Datum: x right from the tray's centre, y back, z up from the underside; mm.
- Brings the light of two lamps at the rear of a drive tray to its front, separately.
- Lamps: x 51.6, z 5.3 and 8.4, y 176.5, facing forward.
- Front windows: 2.5 x 2.1, centred x 47.4 at the same heights, through a 2 mm wall with its face at y -6.3.
- Lane: steel side wall at x 52.3; the drive's guide faces at x 50.1. The drive is lowered in beside it.
- Front moulding: a hollow x 45.8 to 49.7, z 3.1 to 10.1, open to the right from y 11, z 3.8 to 9.7.
- Seats: steel tabs 4.5 long at y 41, 98.5 and 156, tops at z 5.6, x 50.1 to 50.9. Beside each, the wall is open for 8 mm, up to z 7.3.
- A cover wall at y 21.9 reaches out to x 50.5.
- No tools or glue. 200,000 a year.

The lane is 2.2 mm wide and 180 mm long, so I use two slim pipes of clear polycarbonate, moulded as one piece and polished. Each is 1.8 mm high and 1.2 mm thick, swelling to 1.7 mm between the tabs for stiffness and for the melt's flow. At the front they widen to 2.2 mm to fill the windows.

The windows lie about 4 mm inward of the lamps. The pipes make that jog over 12 mm with two rounded bends of about 20 degrees, gentle enough to keep most of the light inside.

Three saddles join the pipes and stand on the steel tabs. A barb on each snaps under the top of the wall's opening, so the pipe can neither lift nor roll. The saddles slope at the top to lead the drive past.

A tie behind the front wall stops forward movement, and a tab ahead of the cover wall stops it going back. The gate sits on the middle saddle, off the light's path.

To keep the two lights apart, both pipes run on to y 175.5, 1 mm short of the lamps. The neighbouring pipe is only 3.1 mm to the side, so at a gap of 2.5 mm a bare lamp would send it about a fifth of the light that its own pipe gets; at 1 mm the stray light falls to about 2%.

The model, in CadQuery:

```python
"""Light pipe."""

import cadquery as cq

WIDTH, HEIGHT = 106.2, 27
OUTSIDE = WIDTH / 2
WALL = 2
SEAT_PLAY = 0.1
SHEET_PLAY = 0.3
PAN_T = 0.8
PAN_L = 176.5
WALL_H = 13
INSIDE = OUTSIDE - PAN_T
DRIVE_W = 101.6
DRIVE_PLAY = 0.6, 0.2  # to the left wall, and to the clips at the right
DRIVE_X = -INSIDE + DRIVE_PLAY[0] + DRIVE_W / 2
LAMP_GAP = 1  # from the pipes' ends to the lamps; a wider gap lets each lamp light the other's pipe
CLIP_Y = (41, 98.5, 156)
CLIP_H, CLIP_GAP_H = 5.6, 7.3  # the gap is higher by a punch's width
CLIP_X = DRIVE_X + DRIVE_W / 2 + DRIVE_PLAY[1]
COVER_T = 0.6
COVER_L = 22.5
FACE_Y = -6.3
BODY_L = COVER_L - COVER_T - SHEET_PLAY
LENS_X, LENS_W, PIPE_Z, PIPE_H, PIPE_T = 47.4, 2.2, (5.3, 8.4), 1.8, 1.2
PIPE_X, JOG_Y, JOG_R = INSIDE - SEAT_PLAY, (9, 21), 6
TIE_L, PIPE_STOP_X = 1.6, 49
SWELL_T, SWELL_Y = 1.7, (6, 12)  # between the clips the pipes are thicker, for stiffness and the melt's flow
TIE_Y, PIPE_STOP_Y = FACE_Y + WALL + SEAT_PLAY, BODY_L + SEAT_PLAY  # a tie behind the front wall and a tab before the cover wall keep it in place
SADDLE_X, SADDLE_Z, BARB_X = CLIP_X - SEAT_PLAY, (CLIP_H + SEAT_PLAY, 9.5, WALL_H - 0.4), OUTSIDE - SEAT_PLAY
SADDLE = [(SADDLE_X, SADDLE_Z[0]), (PIPE_X, SADDLE_Z[0]), (BARB_X, CLIP_GAP_H - 0.6), (BARB_X, CLIP_GAP_H - SEAT_PLAY), (PIPE_X, CLIP_GAP_H - SEAT_PLAY),
          (PIPE_X, SADDLE_Z[2]), (PIPE_X - PIPE_T / 2, SADDLE_Z[2]), (SADDLE_X, SADDLE_Z[1])]
PIPE_OUT = [(LENS_X + LENS_W / 2, FACE_Y), (LENS_X + LENS_W / 2, JOG_Y[0]), (PIPE_X, JOG_Y[1]), (PIPE_X, PAN_L - LAMP_GAP)]
PIPE_IN = [(x - w, y + dy) for (x, y), w, dy in zip(PIPE_OUT, (LENS_W, LENS_W, PIPE_T, PIPE_T), (0, 0.5, 0.5, 0))]


def across(y):
    """The upright plane at y, drawn in x and z; it faces the front."""
    return cq.Workplane("XZ", origin=(0, y, 0))


# The plan, with the jog's corners rounded
pipe = (
    cq.Workplane("XY")
    .polyline(PIPE_OUT + PIPE_IN[::-1])
    .close()
    .extrude(HEIGHT)
    .edges("|Z and (not <Y) and (not >Y)")
    .fillet(JOG_R)
)
(neck, full), thin, thick = SWELL_Y, PIPE_X - PIPE_T, PIPE_X - SWELL_T
for a, b in zip(CLIP_Y, CLIP_Y[1:]):
    swell = [(thin, a + neck), (thick, a + full), (thick, b - full), (thin, b - neck)]
    pipe = pipe.union(cq.Workplane("XY").polyline(swell).close().extrude(HEIGHT))

# The side view: two pipes and the tie between them
side = (
    cq.Workplane("YZ")
    .pushPoints([((FACE_Y + PAN_L) / 2, z) for z in PIPE_Z])
    .rect(PAN_L - FACE_Y, PIPE_H)
    .extrude(OUTSIDE)
)
tie = (
    cq.Workplane("YZ")
    .center(TIE_Y + TIE_L / 2, sum(PIPE_Z) / 2)
    .rect(TIE_L, PIPE_Z[1] - PIPE_Z[0])
    .extrude(OUTSIDE)
)
pipe = pipe.intersect(side.union(tie))

# Saddles on the clips
for y in CLIP_Y:
    pipe = pipe.union(across(y).polyline(SADDLE).close().extrude(TIE_L / 2, both=True))

# The tab before the cover wall
stop_end = PIPE_X - PIPE_T / 2
pipe = pipe.union(
    across(PIPE_STOP_Y)
    .center((PIPE_STOP_X + stop_end) / 2, PIPE_Z[0])
    .rect(stop_end - PIPE_STOP_X, PIPE_H)
    .extrude(TIE_L)
)

result = pipe
```
